The two rear castors of a warehouse robot share a swinging beam. This part carries the beam's pivot pin across the frame, above the battery.

Datum: the pin's axis, on the robot's centre line, midway along the weld lands of the side plates.
- Side plates: inner faces 286 mm to each side. Each offers a land 50 mm long fore and aft, reaching 35 mm below the axis and 34 above.
- Pivot pin: 40 mm round steel bar along the robot, held rigidly.
- Battery top: 34 mm below the axis. Electronics tray: 33 mm above it at the closest.
- The beam begins 40 mm aft.
- Load: 3.0 kN upward, acting 95 mm aft. A floor step adds 1.95 kN aft, acting 124 mm below.
- 200 a year; indoors, painted with the frame.

The part is a short beam in bending and twist with little height, so a closed section suits it. I take rectangular tube 60 mm high, 40 wide and 3 thick, sawn to 572 mm and welded between the side plates. It clears the battery by 4 mm.

A 40.2 mm hole goes through both upright walls, so the pin is welded at two places 40 mm apart and cannot rock in a thin wall.

At that hole the upward load gives 3,030 x 572 / 4 = 433 N m on about 7,400 mm³, or 59 MPa. The step's push gives 279 N m on about 2,600 mm³, or 107 MPa. Together they come to at most 166 MPa, so I choose S355 over S235 to leave room for the welds and for shocks. The two loads also twist the tube with 530 N m, half to each side, which adds 21 MPa of shear.

A 4 mm hole in the front wall vents the tube during welding.

The model, in build123d:

```python
"""Castor bridge."""

from functools import cache
from math import acos, hypot, tan
from build123d import *

RIGHT = (0, 1, 0)
AFT = (1, 0, 0)
FORE = (-1, 0, 0)
CUT = Mode.SUBTRACT
FOOTED = (Align.CENTER, Align.CENTER, Align.MIN)


def pm(value, about=0):
    return (about + value, about - value)


def facing(point, way):
    """The place of a part whose z points that way; its x stays as near to aft as it can."""
    z = Vector(way).normalized()
    x = Vector(AFT if abs(z.X) < 0.9 else RIGHT)
    return Plane(origin=point, x_dir=x - z * x.dot(z), z_dir=z).location


def side_plane(y):
    """A plane across y on which a sketch reads (x, z)."""
    return Plane.XZ.offset(-y)


def rods(points, way, d, length, mode=Mode.ADD):
    with Locations(*[facing(p, way) for p in points]):
        Cylinder(d / 2, length, align=FOOTED, mode=mode)


def holes(points, way, d, depth):
    rods(points, way, d, depth, CUT)


def outline(points, plane=Plane.XY, inset=0):
    """A polygon on a plane, drawn in by inset; a corner (u, v, r) is rounded."""
    turn = 1 if sum(a[0] * b[1] - a[1] * b[0] for a, b in zip(points, [*points[1:], points[0]])) > 0 else -1
    points = list(points)[::turn]
    corners = []
    for a, b, c in zip([points[-1], *points], points, [*points[1:], points[0]]):
        u, v = (Vector(b[:2]) - Vector(a[:2])).normalized(), (Vector(c[:2]) - Vector(b[:2])).normalized()
        at = Vector(b[:2]) + Vector(-u.Y - v.Y, u.X + v.X) * (inset / (1 + u.dot(v)))
        r = b[2] - inset * (1 if u.cross(v).Z > 0 else -1) if len(b) > 2 else 0
        back = r * tan(acos(u.dot(v)) / 2)
        corners.append((at - u * back, at + (v - u).normalized() * (hypot(r, back) - r), at + v * back) if r > 0 else (at, None, at))
    edges = []
    for (start, middle, end), after in zip(corners, [*corners[1:], corners[0]]):
        edges += [Edge.make_three_point_arc(start, middle, end)] if middle is not None else []
        edges += [Edge.make_line(end, after[0])] if (after[0] - end).length > 1e-6 else []
    return plane * Face(Wire(edges))


def rect(u, v, r=0, plane=Plane.XY):
    return outline([(u[0], v[0], r), (u[1], v[0], r), (u[1], v[1], r), (u[0], v[1], r)], plane)


def slab(face, way, thickness, mode=Mode.ADD):
    extrude(face, thickness, dir=way, mode=mode)


TRUNNION_BAR = 40
BRIDGE_TUBE = (40, 60, 3)
WELD_PLAY = 0.2
BATTERY_HALF = 190
CHEEK_PLATE_Y = (286, 296)


@cache
def make_castor_bridge():
    """A tube over the battery, from one side plate to the other; the pivot pin goes through both its upright walls."""
    width, height, wall = BRIDGE_TUBE
    section = rect(pm(width / 2), pm(height / 2), 2 * wall, side_plane(-CHEEK_PLATE_Y[0])) - rect(pm(width / 2 - wall), pm(height / 2 - wall), wall, side_plane(-CHEEK_PLATE_Y[0]))
    with BuildPart() as bridge:
        slab(section, RIGHT, 2 * CHEEK_PLATE_Y[0])
        holes([(width / 2, 0, 0)], FORE, TRUNNION_BAR + WELD_PLAY, width)
        holes([(-width / 2, BATTERY_HALF, 0)], AFT, 4, wall)  # vent for welding
    return bridge.part


result = make_castor_bridge()
```
